- Holds up one corner of a welding table on a level concrete floor.
- Datum: the floor, and the two outer faces of the top at this corner.
- Above: a flat steel ledge, 5 mm thick and 50 mm wide along both faces, underside 797 mm up.
- Below: a 5 mm foot plate, which closes the end.
- Beside: a rail, 30 mm wide and 40 mm high, butts against the side facing the next leg. Its centre is 183 mm up and 27.5 mm from the outer face. It is hollow and vented.
- Loads: 1,150 N downward, and 150 N sideways at the top if this foot alone catches.
- The table is welded, then coated in an oven. No closed air space may remain.
- 1,200 needed each year, all of one length.

Square tube suits a post that is pushed from any side and needs a flat face for the rail. I take 40 x 40 x 3 in S235. Its 5 mm corners leave a flat exactly 30 mm wide, which the rail's end covers. Centred 27.5 mm from both outer faces, the tube fits under the 50 mm ledge with room for a weld outside.

The downward load gives 1,150 / 426 = 2.7 MPa. The caught foot gives 150 × 797 = 120 N·m, about 25 MPa.

The length is 797 less the 5 mm plate, so 792 mm. Sawing all legs against one stop keeps them equal, and the table doesn't rock.

Ledge and foot plate close both ends. A 5 mm hole in one wall, 178 mm above the lower end, lets hot air out into the rail.

The model, in build123d:

```python
"""Leg, upright. Z = 0 is the tube's lower end, on the foot plate and 5 mm above the floor.

The tube's axis stands 27.5 mm from both outer faces of the top; the rail is on the +X side.
"""

from build123d import *

HEIGHT = 855  # of the table, over firebricks that lie in a tray on the ledge
ANGLE_T = 5  # the ledge above
BRICK_H = 50
TRAY_T = 3
LEDGE_Z = HEIGHT - BRICK_H - TRAY_T
RIM_Z = LEDGE_Z - ANGLE_T
LEG = 40
LEG_WALL = 3
LEG_R = 5
FOOT_T = 5
RAIL_Z = 183
VENT_D = 5  # the leg breathes through the rail, which has its own vent
LEG_L = RIM_Z - FOOT_T
LEG_VENT_Z = RAIL_Z - FOOT_T


def tube_section(width, height, wall, radius):
    with BuildSketch() as section:
        RectangleRounded(width, height, radius)
        RectangleRounded(width - 2 * wall, height - 2 * wall, radius - wall, mode=Mode.SUBTRACT)
    return section.sketch


with BuildPart() as leg:
    with BuildSketch():
        add(tube_section(LEG, LEG, LEG_WALL, LEG_R))
    extrude(amount=LEG_L)
    # Vent into the cross rail
    with BuildSketch(Plane.YZ), Locations((0, LEG_VENT_Z)):
        Circle(VENT_D / 2)
    extrude(amount=LEG, mode=Mode.SUBTRACT)

result = leg.part
```
